A quadcopter's nose camera hangs between two upright plates. Make one design that serves both sides; 6,000 a year. Measure x forward from the frame's centre and height from the bay's floor, in mm.

- The floor is 3 thick, with slots 6.25 x 2.25 centred at x = 41 and 55.
- The roof's underside is at 28. It is 2 thick, with one slot 4.75 x 2.25 centred at x = 60.25.
- Posts 5 across stand in line with the plate at x = 32 and 66. They carry the roof; this plate must not.
- Camera pivot: M2 screw at x = 52.6, height 12.5. A second M2 screw, 6 above it when level, locks the angle.
- Tilt: level to at least 40 degrees nose-up, set by hand.
- Camera mass up to 20 g, at 100 m/s²: 2 N shared by two plates.
- It must come out without tools once the roof is off.

With 1 N to carry, the slots decide more than strength does. A 2 mm plate fits their 2.25 mm width with 0.25 mm of play, and I rout it from carbon-epoxy twill, which is light and stays flat.

Two tabs reach 3 mm down into the floor and one reaches 2 mm into the roof, so the plate is trapped without screws. Its body is 27.8 mm high, which leaves 0.2 mm under the roof and keeps the load on the posts. It runs from x = 35 to 62.5, between the posts. The inside corners beside the tabs are drilled at 1.2 mm so that the shoulders seat fully.

The pivot is a 2.2 mm hole. The locking screw runs in a 2.2 mm slot on a 6 mm radius, from straight above the pivot to 45 degrees rearward, since that screw moves back as the nose tips up. A deep rear notch and a shallow front one take out sheet; the rear one stays 2 mm clear of the slot.

The model, in FreeCAD:

```python
"""Side plate, drawn lying flat: X forward from the frame's centre, Y the height from the bay's floor, Z the thickness."""

import math

import FreeCAD as App
import Part
from FreeCAD import Vector

ARM_T, LOWER_T, UPPER_T, TOP_T, SIDE_T = 5, 3, 3, 2, 2
BAY_H = 20  # clear height of the centre and tail bays
CAMERA_BAY_H = ARM_T + UPPER_T + BAY_H
M2_CLEAR = 2.2
SIDE_REAR, SIDE_FRONT = 35, 62.5
SIDE_H = CAMERA_BAY_H - 0.2  # the standoffs, not the side plates, carry the top plate
TOP_TAB = (58, SIDE_FRONT)
FLOOR_TABS = [(38, 44), (52, 58)]
RELIEF_D = 1.2
PIVOT, TILT_R, TILT_FROM, TILT_RANGE = (52.6, 12.5), 6, 90, 45
SIDE_FRONT_EDGE = [(SIDE_FRONT, 2, 1), (58.8, 5, 2), (58.8, 23, 2), (SIDE_FRONT, 25.5, 1)]
SIDE_TOP_GAP = [(53, SIDE_H, 1), (51, 25, 1), (44.5, 25, 1), (42.5, SIDE_H, 1)]
SIDE_REAR_NOTCH = [(SIDE_REAR, 22.3, 0.5), (41, 22, 4), (45.3, 19, 1.5), (45.3, 9.5, 1.5), (40.5, 6.6, 4), (SIDE_REAR, 6.2, 0.5)]


def profile(corners):
    """A face with the given corners, each rounded by its own radius."""
    points = [Vector(x, y, 0) for x, y, _ in corners]
    bends = []
    for i, (_, _, radius) in enumerate(corners):
        corner = points[i]
        if not radius:
            bends.append((corner,))
            continue
        back = (points[i - 1] - corner).normalize()
        ahead = (points[(i + 1) % len(points)] - corner).normalize()
        half = back.getAngle(ahead) / 2
        length = radius / math.tan(half)
        middle = corner + (back + ahead).normalize() * (radius / math.sin(half) - radius)
        bends.append((corner + back * length, middle, corner + ahead * length))
    edges = []
    for i, bend in enumerate(bends):
        edges.append(Part.LineSegment(bends[i - 1][-1], bend[0]).toShape())
        if len(bend) == 3:
            edges.append(Part.Arc(*bend).toShape())
    return Part.Face(Part.Wire(edges))


SIDE_RELIEFS = [(TOP_TAB[0], SIDE_H), *[(x, 0) for tab in FLOOR_TABS for x in tab]]
UP = Vector(0, 0, 1)


def side_outline():
    floor_tabs = [corner for rear, front in FLOOR_TABS for corner in ((rear, 0, 0), (rear, -LOWER_T, 0.5), (front, -LOWER_T, 0.5), (front, 0, 0))]
    top_tab = [(TOP_TAB[1], CAMERA_BAY_H + TOP_T, 0.5), (TOP_TAB[0], CAMERA_BAY_H + TOP_T, 0.5), (TOP_TAB[0], SIDE_H, 0)]
    return [(SIDE_REAR, 0, 0.5), *floor_tabs, (SIDE_FRONT, 0, 0.5), *SIDE_FRONT_EDGE, *top_tab, *SIDE_TOP_GAP, (SIDE_REAR, SIDE_H, 0.5), *SIDE_REAR_NOTCH]


def polar(radius, degrees):
    angle = math.radians(degrees)
    return Vector(radius * math.cos(angle), radius * math.sin(angle), 0)


def tilt_slot():
    """The arc-shaped slot around the pivot, with round ends."""
    pivot = Vector(*PIVOT, 0)
    r = M2_CLEAR / 2
    inner, outer = TILT_R - r, TILT_R + r
    start, end = TILT_FROM, TILT_FROM + TILT_RANGE
    middle = (start + end) / 2
    arcs = [
        (polar(outer, start), polar(outer, middle), polar(outer, end)),
        (polar(outer, end), polar(TILT_R, end) + polar(r, end + 90), polar(inner, end)),
        (polar(inner, end), polar(inner, middle), polar(inner, start)),
        (polar(inner, start), polar(TILT_R, start) + polar(r, start - 90), polar(outer, start)),
    ]
    return Part.Face(Part.Wire([Part.Arc(*[pivot + p for p in arc]).toShape() for arc in arcs]))


plate = profile(side_outline()).extrude(UP * SIDE_T)
plate = plate.cut(tilt_slot().extrude(UP * SIDE_T))
plate = plate.cut(Part.makeCylinder(M2_CLEAR / 2, SIDE_T, Vector(*PIVOT, 0)))
for x, y in SIDE_RELIEFS:
    plate = plate.cut(Part.makeCylinder(RELIEF_D / 2, SIDE_T, Vector(x, y, 0)))

result = plate.removeSplitter()
Part.show(result)
```
